A phase at 3.5 kV rms rises through an insulating plate on an M6 stud. Design the insulator on top of the plate. Datum: its foot, z = 0, on the stud's axis.

- The foot rests on a fibre gasket, 26 mm outside and 13 mm inside.
- A second insulator's spigot, 12.4 mm across, rises through the plate to z = 6.3 and must not touch bottom.
- The stud ends at z = 47.5. Washers, nuts and two cable lugs need 14.6 mm of it; the lowest washer is 12 mm across.
- The outer surface between washer and plate should measure at least 30 mm.
- The nearest neighbour is 22 mm from the axis.

The nuts clamp the insulator lengthwise. 900 a year, indoors, with some dust.

The load is pure compression and the surface must stay a good insulator, which suits glazed steatite. Pressing and firing rule out undercuts and threads, so the stud passes through a plain 6.6 mm bore.

The stud leaves 47.5 − 14.6 = 32.9 mm, and I use 32. From the washer's edge, over the 18 mm top, down the cone and round the bead at the foot, the surface measures about 34 mm.

The cone widens to 24 mm, and the foot is 27 mm across, to cover the gasket. A recess 13 mm wide and 8 mm deep takes the spigot with 1.7 mm to spare at its end. The clamp force therefore passes through the gasket and not through the spigot. The outer corners have 1.5 mm radii.

The part in build123d (millimetres):

```python
"""Upper cone."""

from build123d import *

SPIGOT_HOLE = 13
CONE_H, CONE_TOP, CONE_ROOT, CONE_FOOT, BEAD_H, CONE_BORE = 32, 18, 24, 27, 4, 6.6
RECESS_H = 8
UP = (Align.CENTER, Align.CENTER, Align.MIN)

with BuildPart() as cone:
    with BuildSketch(Plane.XZ) as section:
        Polygon((0, 0), (CONE_FOOT / 2, 0), (CONE_FOOT / 2, BEAD_H - 1), (CONE_ROOT / 2, BEAD_H + 1),
                (CONE_TOP / 2, CONE_H), (0, CONE_H), align=None)
        fillet(section.vertices().filter_by(lambda v: v.X > 1), 1.5)
    revolve()
    Cylinder(SPIGOT_HOLE / 2, RECESS_H, align=UP, mode=Mode.SUBTRACT)
    Hole(CONE_BORE / 2)

result = cone.part
```
